Six million of these sheets a year build the cores of servo motor rotors, 100 sheets of 0.5 mm to a rotor. The core carries two rows of six surface magnets, each row 25 mm long. The rows must be turned 10° against each other to smooth the torque, and we will pay for one die only.

Everything is centred on the shaft. Its seat is 23.98 mm across, with a keyway 4 mm wide whose floor lies 10.4 mm from the axis. A shaft collar of 26.5 mm diameter stops the core's front end. The magnets are arcs of 56° with an inner radius of 19.02 mm, bonded on. Peak torque is 8.36 Nm and top speed 6000 rpm. The balancing machine needs somewhere to add weight at either end of the core.

One die can serve both rows if the poles stand half of the offset, 5°, away from the driving tab. A pack of 50 sheets turned over then puts its poles at −5°, and the rows differ by 10°. The die interlocks the sheets of M400-50A as it blanks them.

The disc is 38 mm across with a 24 mm bore. Its tab is 3.9 mm wide and reaches 1.4 mm into the keyway. Peak torque puts about 740 N on the tabs, some 16 MPa over the 50 mm core. Six fences on the rim, 1.2 mm wide and 0.8 mm high, fit the 4° gaps and space the magnets while they are bonded.

Under each pole a 3.5 mm hole takes balancing putty. Three interlocking pegs share the holes' circle of 31 mm, between the poles.

The first sheet of each pack has three 1.5 mm holes right through in place of the pegs. Pegs on it would enter the last sheet of the pack before, and the packs of 50 would leave the die hooked together. A punch stroke that can be switched pierces the holes, so it is still one die. The next sheet's pegs stand 0.25 mm high and end inside this 0.5 mm sheet. The packs meet at their last sheets, so the pierced ones lie at the core's ends, and no peg stands out there. The model builds the other 49 sheets of a pack, or the first one when `FIRST_OF_PACK` is set to True.

The model, in CadQuery:

```python
"""Rotor lamination."""

import math
import cadquery as cq

CORE_SEAT_D = 24
SHEET_T = 0.5
INTERLOCK_D = 1.5
INTERLOCK_H = 0.25
FIRST_OF_PACK = False  # True builds the first sheet, pierced so that it doesn't hook on the pack before
POLES, SKEW = 6, 10
CORE_D = 38
FENCE_W, FENCE_H = 1.2, 0.8  # between the magnets
TAB_W, TAB_H = 4, 1.4  # drives the core
BALANCE_CIRCLE = 31
BALANCE_D = 3.5
ON_FLOOR = (True, True, False)


def polar(radius, angle):
    return radius * math.cos(math.radians(angle)), radius * math.sin(math.radians(angle))


def around(circle, count, start):
    return [polar(circle / 2, start + k * 360 / count) for k in range(count)]


BALANCE_HOLES = around(BALANCE_CIRCLE, POLES, SKEW / 2)
CORE_INTERLOCKS = around(BALANCE_CIRCLE, 3, SKEW / 2 + 180 / POLES)


def rotor_sheet():
    """The poles stand half the skew off the tab, so that a pack turned over gives the second row."""
    sheet = cq.Workplane("XY").circle(CORE_D / 2).circle(CORE_SEAT_D / 2).extrude(SHEET_T)
    fence = (
        cq.Workplane("XY")
        .box(2 * FENCE_H, FENCE_W, SHEET_T, centered=ON_FLOOR)
        .edges("|Z")
        .fillet(0.3)
        .translate((CORE_D / 2, 0, 0))
    )
    for k in range(POLES):
        angle = SKEW / 2 + 180 / POLES + k * 360 / POLES
        sheet = sheet.union(fence.rotate((0, 0, 0), (0, 0, 1), angle))
    tab = (
        cq.Workplane("XY")
        .box(2 * TAB_H, TAB_W - 0.1, SHEET_T, centered=ON_FLOOR)
        .edges("|Z")
        .fillet(0.3)
        .translate((CORE_SEAT_D / 2, 0, 0))
    )
    holes = cq.Workplane("XY").pushPoints(BALANCE_HOLES).circle(BALANCE_D / 2).extrude(SHEET_T)
    return sheet.union(tab).cut(holes)


sheet = rotor_sheet()
places = cq.Workplane("XY").pushPoints(CORE_INTERLOCKS).circle(INTERLOCK_D / 2)

if FIRST_OF_PACK:
    lamination = sheet.cut(places.extrude(SHEET_T))
else:
    bosses = cq.Workplane("XY").pushPoints(CORE_INTERLOCKS).circle(INTERLOCK_D / 2).extrude(SHEET_T + INTERLOCK_H)
    lamination = sheet.union(bosses).cut(places.extrude(INTERLOCK_H))

result = lamination
```
